We need the padding for the front of a headboard board, 40,000 a year. The board's face is 1,567 mm long. Measured from its bolt line at mid-length, one long edge is straight, 119.5 mm above. The other averages 50.5 mm below and waves by 27 mm in two equal arcs of 784 mm chord: towards the straight edge on the left half, away from it on the right. Steel nut flanges of 22 mm lie flush in the face. A 0.5 mm cloth is stretched over the padding and round the board's edges. The mattress stands 5 mm in front of the bare board, and cloth and padding share that room. People lean on it with up to 250 N, in a dry bedroom.

The mattress leaves 4.5 mm once the cloth is counted, so this can't be a deep cushion. I use 2 mm foam: enough to soften the cloth and hide the nut flanges, with room to spare for the mattress.

The outline is exactly the board's, 1,567 mm long with the same straight edge and wave. A smaller pad would show as a step under stretched cloth, and a larger one would fold over the edge. There are no holes, because the foam has to run across the nuts.

It is one flat thickness, so it can be cut straight from the roll on a cutting table and glued to the board. The wave makes the pad one-handed, but plain foam has no face side, so a pad laid the wrong way up is simply turned over.

The part in FreeCAD (millimetres):

```python
"""Outer pad."""

import FreeCAD as App
import Part
from FreeCAD import Vector

CLOTH = 0.5
HEAD_W = 1568
HEAD_H = 520
SEAM_PITCH, SEAM_GAP, WAVE = 175, 3, 27
PAD = 2
BOARD_PITCH = 140


def wave_outline(low, high, inset):
    """A headboard board between two heights; each wave is two equal arcs."""
    x, low, high = HEAD_W / 2, low + inset, high - inset
    start, middle, end = Vector(-x, low, 0), Vector(0, low, 0), Vector(x, low, 0)
    top_right, top_left = Vector(x, high, 0), Vector(-x, high, 0)
    return Part.Wire([
        Part.Arc(start, Vector(-x / 2, low + WAVE, 0), middle).toShape(),
        Part.Arc(middle, Vector(x / 2, low - WAVE, 0), end).toShape(),
        Part.LineSegment(end, top_right).toShape(),
        Part.LineSegment(top_right, top_left).toShape(),
        Part.LineSegment(top_left, start).toShape(),
    ])


def pad(low, high, foam):
    board = Part.Face(wave_outline(low, high, CLOTH)).extrude(Vector(0, 0, foam))
    trim_w = HEAD_W - 2 * CLOTH
    trim = Part.makeBox(trim_w, HEAD_H, foam, Vector(-trim_w / 2, -HEAD_H / 2, 0))
    return board.common(trim)


result = pad((SEAM_PITCH + SEAM_GAP) / 2 - BOARD_PITCH, HEAD_H / 2 - BOARD_PITCH, PAD)
Part.show(result)
```
